- Output shaft of a mini servo, turning ±90° between stops. Datum: lower end of the lower bearing, z up.
- Bearings: 5 × 8 × 2 mm at z 0, its inner ring on a fixed boss; 6 × 10 × 2.5 mm at z 9.2.
- Driven by a glass-filled nylon pinion: 14 teeth, module 0.5, 20°, shift +0.3, 9.5 mm away at 180°, z 1.55 to 5.55. Above it is a wheel of radius 6.14 mm, which can rise to z 9.0. Reduction 24:14.
- Case stops: sides at ±104° from x, outside radius 5.35 mm, from z 5.55 up.
- Sensor shaft from below: 2.0 mm, flat 0.5 mm deep from z 1.6 up, facing +x at mid-travel, tip at z 5.1. It may not rattle.
- Horn: Futaba-pattern 25-tooth spline, 5.9 mm, z 12.6 to 16.6; its 2.6 mm screw enters 7.2 mm.
- 0.196 N m, with 26 N across at z 17.1.
- 50,000 a year.

Gear, shaft, stop and spline are one acetal moulding, so no joint between them can work loose. Acetal is also unlike the filled nylon pinion, though wear against its glass fibres has to be tested.

The wheel has 24 teeth and a 3.7 mm face, and carries 196 / 6 = 33 N. The lower bearing sits inside the hub, which saves height. Its outer ring is pressed in 0.04 mm tight. The upper journal is 5.99 mm, a push fit. Between them the collar is 6.35 mm across, because the wheel beside it leaves only 3.36 mm of radius.

The tab spans ±14°, so stops at ±104° give ±90°.

The sensor's socket has 0.08 mm of room all round, and three ribs that stand 0.04 mm inside the shaft's outline are crushed by it and take up the rattle. The hub is cored from below to keep the walls even. The screw's pilot is 2.2 mm wide and 8 mm deep, which leaves 1.9 mm solid above the socket. Two gates in the spline's end fill the part as a ring before the melt reaches the teeth.

CAD program (build123d, mm):

```python
"""Output gear."""

import math
from build123d import *

DRAFT = 0.5
LEAD_IN = 0.3
CRUSH_R, CRUSH = 0.4, 0.04  # crush ribs: radius, and how far they bite
HORN_SCREW_D = 2.6
MESH_4 = (14, 24, 0.5, 0.3, 1.0, 0.9, 0.05)
PRESSURE_ANGLE = 20.0


def wheel_tip_r(mesh):
    return (mesh[1] / 2 - mesh[3] + mesh[5]) * mesh[2]


PLATE_Z = 14.4
THRUST_H = 0.15
END_PLAY = 0.25
GEAR_GAP, OUTPUT_GAP = END_PLAY + 0.2, 0.3  # over a gear that floats, and over the output, which does not
FACE_1, FACE_2, FACE_3, FACE_4 = 0.8, 1.2, 3.2, 3.7
GEAR_1_Z = PLATE_Z + THRUST_H
GEAR_2_Z = GEAR_1_Z + FACE_1 + GEAR_GAP
GEAR_3_Z = GEAR_2_Z + FACE_2 + GEAR_GAP
WHEEL_3_Z = GEAR_3_Z + FACE_4 + OUTPUT_GAP
GEARS_TOP = WHEEL_3_Z + FACE_3
UPPER_BEARING, LOWER_BEARING = (6.0, 10.0, 2.5), (5.0, 8.0, 2.0)  # MR106 and MR85
BEARING_PRESS, BEARING_PLAY = 0.04, 0.01  # the lower outer ring is pressed into the output gear; the other three are push fits between shoulders
LOWER_BEARING_Z, UPPER_BEARING_Z = GEAR_2_Z + 0.1, GEARS_TOP + GEAR_GAP
RING_T = 0.45
HUB_D = 10.0
COLLAR_D = 6.35
WEB_T, SOCKET_BOSS_D = 1.6, 4.2  # the output gear is cored from below
TAB_HALF_ANGLE = 14.0
TAB_H = 2.4
SPLINE_TEETH, SPLINE_D, SPLINE_ROOT_D, SPLINE_Z, SPLINE_TOP = 25, 5.9, 5.3, 28.5, 32.5
SPLINE_TAPER, SPLINE_PILOT_D, SPLINE_PILOT_DEPTH = 0.01, 2.2, 8.0
DIMPLE_Y, DIMPLE_D, DIMPLE_DEPTH = 1.95, 0.8, 0.1  # two gate marks, sunk in the spline's end
POT_SHAFT_D = 2.0
POT_FLAT = 0.5
SOCKET_TOP, SOCKET_PLAY, SOCKET_RIB_Y = 22.6, 0.08, 0.55
DOWN = (Align.CENTER, Align.CENTER, Align.MAX)


def level(z, x=0.0):
    return Plane(origin=(x, 0, z))


def polar(r, angle):
    return (r * math.cos(math.radians(angle)), r * math.sin(math.radians(angle)))


def outline(points, plane=Plane.XZ):
    """A closed run of straight lines, in the side view if no plane is given."""
    return plane * Face(Wire.make_polygon(points))


def spur(teeth, module, shift, tip, backlash, first, z):
    """Involute teeth with round roots at height z; one tooth points along the angle first."""
    alpha, r = math.radians(PRESSURE_ANGLE), module * teeth / 2
    base, root = r * math.cos(alpha), r - module * (1.25 - shift)
    foot = max(base, root + 0.2 * module)
    thick = module * (math.pi / 2 + 2 * shift * math.tan(alpha)) - backlash / 2

    def flank(radius, at, side):
        roll = math.acos(base / radius)
        half = thick / (2 * r) + math.tan(alpha) - alpha - math.tan(roll) + roll
        return polar(radius, at + side * math.degrees(half))

    edges, step, mid = [], 360 / teeth, (foot + tip) / 2
    for k in range(teeth):
        a = first + k * step
        edges += [
            Edge.make_three_point_arc(flank(foot, a, -1), flank(mid, a, -1), flank(tip, a, -1)),
            Edge.make_three_point_arc(flank(tip, a, -1), polar(tip, a), flank(tip, a, 1)),
            Edge.make_three_point_arc(flank(tip, a, 1), flank(mid, a, 1), flank(foot, a, 1)),
            Edge.make_three_point_arc(flank(foot, a, 1), polar(root, a + step / 2), flank(foot, a + step, -1)),
        ]
    return level(z) * Face(Wire(edges))


def wheel(mesh, toward, z):
    """The large gear of a mesh, with a gap toward its pinion."""
    return spur(mesh[1], mesh[2], -mesh[3], wheel_tip_r(mesh), mesh[6], toward + 180 / mesh[1], z)


def serration(play, z):
    """The Futaba 25T spline, grown by play."""
    step, tip, root = 360 / SPLINE_TEETH, SPLINE_D / 2 + play, SPLINE_ROOT_D / 2 + play
    tooth = ((root, -0.42), (tip, -0.1), (tip, 0.1), (root, 0.42))
    return outline([polar(r, (k + part) * step) for k in range(SPLINE_TEETH) for r, part in tooth], level(z))


def crush_rib(z0, z1):
    """An upright round rib with a lead-in at each end; only its crest stands out of the wall."""
    with BuildPart(mode=Mode.PRIVATE) as p:
        tip = CRUSH_R / 2
        revolve(outline([(0, z0), (tip, z0), (CRUSH_R, z0 + LEAD_IN), (CRUSH_R, z1 - LEAD_IN), (tip, z1), (0, z1)]))
    return p.part


def sector(r0, r1, a0, a1, plane):
    """A piece of a ring, between two radii and two angles."""
    inner, outer = ([polar(r, a) for a in (a0, (a0 + a1) / 2, a1)] for r in (r0, r1))
    return plane * Face(Wire([Edge.make_three_point_arc(*inner), Edge.make_line(inner[2], outer[2]),
                              Edge.make_three_point_arc(*outer[::-1]), Edge.make_line(outer[0], inner[0])]))


def lean(height):
    """What the draft takes off a side over that height."""
    return height * math.tan(math.radians(DRAFT))


teeth_z, seat_r = GEAR_3_Z - LOWER_BEARING_Z, (LOWER_BEARING[1] - BEARING_PRESS) / 2
web, collar, spline, top = (z - LOWER_BEARING_Z for z in (GEAR_3_Z + FACE_4, UPPER_BEARING_Z, SPLINE_Z, SPLINE_TOP))
with BuildPart() as p:
    # Hub, collar and journal of the upper bearing
    journal_r = (UPPER_BEARING[0] - BEARING_PLAY) / 2
    revolve(outline([(0, 0), (HUB_D / 2, 0), (HUB_D / 2, web), (COLLAR_D / 2 + 0.02, web), (COLLAR_D / 2, collar),
                     (journal_r, collar), (journal_r, collar + UPPER_BEARING[2]), (SPLINE_D / 2 + 0.02, spline), (0, spline)]))
    extrude(wheel(MESH_4, 180, teeth_z), FACE_4)
    extrude(sector(journal_r, wheel_tip_r(MESH_4) + 0.02, -TAB_HALF_ANGLE, TAB_HALF_ANGLE, level(web)), TAB_H, dir=(0, 0, 1))  # stop tab
    # Futaba 25T spline with a lead-in, and the pilot of the horn screw
    loft([serration(0, spline), serration(-SPLINE_TAPER * (top - spline), top)], ruled=True)
    revolve(outline([(SPLINE_D / 2 - 0.25, top), (SPLINE_D / 2 + 0.05, top), (SPLINE_D / 2 + 0.05, top - 0.3)]), mode=Mode.SUBTRACT)
    with Locations((0, 0, top)):
        Cone(SPLINE_PILOT_D / 2 - lean(SPLINE_PILOT_DEPTH), SPLINE_PILOT_D / 2, SPLINE_PILOT_DEPTH, align=DOWN, mode=Mode.SUBTRACT)
        Cone(SPLINE_PILOT_D / 2 - 0.1, HORN_SCREW_D / 2, LEAD_IN, align=DOWN, mode=Mode.SUBTRACT)
        with GridLocations(0, 2 * DIMPLE_Y, 1, 2):
            Cylinder(DIMPLE_D / 2, DIMPLE_DEPTH, align=DOWN, mode=Mode.SUBTRACT)
    # Seat of the lower bearing, and the cored ring over its inner ring
    floor = LOWER_BEARING[2] + OUTPUT_GAP
    seat = [(0, 0), (seat_r + LEAD_IN, 0), (seat_r, LEAD_IN), (seat_r, LOWER_BEARING[2]), (seat_r - RING_T, LOWER_BEARING[2]),
            (seat_r - RING_T - 0.1, web - WEB_T), (SOCKET_BOSS_D / 2 + 0.1, web - WEB_T), (SOCKET_BOSS_D / 2, floor), (0, floor)]
    revolve(outline(seat), mode=Mode.SUBTRACT)
    # Flatted socket for the potentiometer's shaft; three crush ribs take out its play
    flat, bottom, sunk = POT_SHAFT_D / 2 - POT_FLAT, SOCKET_TOP - LOWER_BEARING_Z, CRUSH_R - CRUSH
    with BuildSketch(level(floor)):
        Circle(POT_SHAFT_D / 2 + SOCKET_PLAY)
        with Locations((flat + SOCKET_PLAY, 0)):
            Rectangle(POT_SHAFT_D, POT_SHAFT_D, align=(Align.MIN, Align.CENTER), mode=Mode.SUBTRACT)
    extrude(amount=bottom - floor, mode=Mode.SUBTRACT)
    with Locations((flat + sunk, SOCKET_RIB_Y), (flat + sunk, -SOCKET_RIB_Y), (-POT_SHAFT_D / 2 - sunk, 0)):
        add(crush_rib(floor + 2 * LEAD_IN, bottom + LEAD_IN))

result = p.part
```
